- Holds one of the two rails on which a robot sets a microplate of up to 200 g, in front of a bench centrifuge.
- x is measured from the loader's middle plane and z from the bench, in mm.
- Foot: the floor plate has a slot 23.1 wide, from x 89.5 to 102, with its floor at z 7 and one M3 thread at x 97, mid-slot.
- Between foot and rail stands a loader cover that reaches out to x 89 and up to z 41.7.
- Rail: underside at z 83, from x 42 to 52. Its two M3 screws come down at x 47, one in line with mid-slot, one 7.5 nearer the loader's front.
- The left side has the mirrored layout, its second screw also nearer the front.
- Load: half the plate's weight, 1 N, 38.5 in front of mid-slot.
- Wiped with 70% ethanol.
- Two per machine, 400 a year.

The rail stands inside the cover and the foot outside it, so the bracket is an arch. Its foot rises 1.5 mm clear of the cover, an arm crosses over the top, and a short upright carries the rail. It is milled from 6061-T6 and anodised; the arch is one outline, 23 mm wide, cut in one direction.

The arm covers the foot's screw from above. A teardrop recess therefore opens outward: an M3 x 10 cap screw, 13 mm long with its head, goes in from the side, and about 19 mm stays free over its head. It is turned with a ball-ended key, tilted about 25° outward; the arm of a plain key would lie in the narrow top of the recess, with no room to swing. The recess leaves 4 mm under the head, 6 mm on each side and a 2.5 mm inner wall.

One part serves both sides, turned half round. That moves a second screw hole from front to back, so the top has three M3 threads 7.5 mm apart, and each side uses the middle one and the front one.

The foot fits its slot with 0.1 mm of play, so a single screw is enough to hold it square.

The part in OpenSCAD (millimetres):

```openscad
// Stage bracket.

$fn = 96;

NOSE_X = 89;
PAD_X = 102;
PAD_Z = 7;
STAGE_X = [42, 52];
STAGE_Z = 83;
BRACKET_Y = [-73, -50];
STAGE_MID = (STAGE_X[0] + STAGE_X[1]) / 2;
BRACKET_MID = (BRACKET_Y[0] + BRACKET_Y[1]) / 2;
STAGE_PITCH = 7.5;
CLEARANCE = 3.4;  // M3
SCREW_X = 97;
inner = NOSE_X + 1.5;
seat = PAD_Z + 4;
eps = 0.01;

function unit(v) = v / norm(v);

// The arc of radius r that rounds corner b between its neighbours a and c.
function corner(a, b, c, r) =
    let (
        u = unit(a - b),
        v = unit(c - b),
        half = acos(u * v) / 2,
        centre = b + unit(u + v) * r / sin(half),
        start = b + u * r / tan(half) - centre,
        turn = sign(u[1] * v[0] - u[0] * v[1]) * (180 - 2 * half),
        n = ceil($fn * abs(turn) / 360),
        from = atan2(start[1], start[0])
    )
    [for (k = [0:n]) centre + r * [cos(from + turn * k / n), sin(from + turn * k / n)]];

// A face through [u, v] or [u, v, corner radius].
module outline(points) {
    n = len(points);
    flat = [for (p = points) [p[0], p[1]]];
    polygon([
        for (i = [0:n - 1])
            each len(points[i]) > 2
                ? corner(flat[(i + n - 1) % n], flat[i], flat[(i + 1) % n], points[i][2])
                : [flat[i]]
    ]);
}

module body() {
    translate([0, BRACKET_Y[1], 0])
        rotate([90, 0, 0])
            linear_extrude(BRACKET_Y[1] - BRACKET_Y[0])
                outline([
                    [inner, PAD_Z],
                    [PAD_X, PAD_Z],
                    [PAD_X, 46, 14],
                    [STAGE_X[1], 63, 4],
                    [STAGE_X[1], STAGE_Z],
                    [STAGE_X[0], STAGE_Z],
                    [STAGE_X[0], 59, 4],
                    [inner, 43.5, 3]
                ]);
}

module teardrop_recess() {
    translate([inner + 2.5, BRACKET_MID, 0])
        rotate([90, 0, 90])
            linear_extrude(PAD_X - inner - 2.5 + eps)
                outline([
                    [-5.5, seat, 1.6],
                    [5.5, seat, 1.6],
                    [5.5, 16, 1.6],
                    [0, 38, 1.6],
                    [-5.5, 16, 1.6]
                ]);
}

difference() {
    body();
    teardrop_recess();

    translate([SCREW_X, BRACKET_MID, PAD_Z - eps])
        cylinder(d = CLEARANCE, h = seat - PAD_Z + 2 * eps);

    // three, so that it serves on either side
    for (k = [-1:1])
        translate([STAGE_MID, BRACKET_MID + k * STAGE_PITCH, STAGE_Z - 9])
            cylinder(d = 3, h = 9 + eps);
}
```
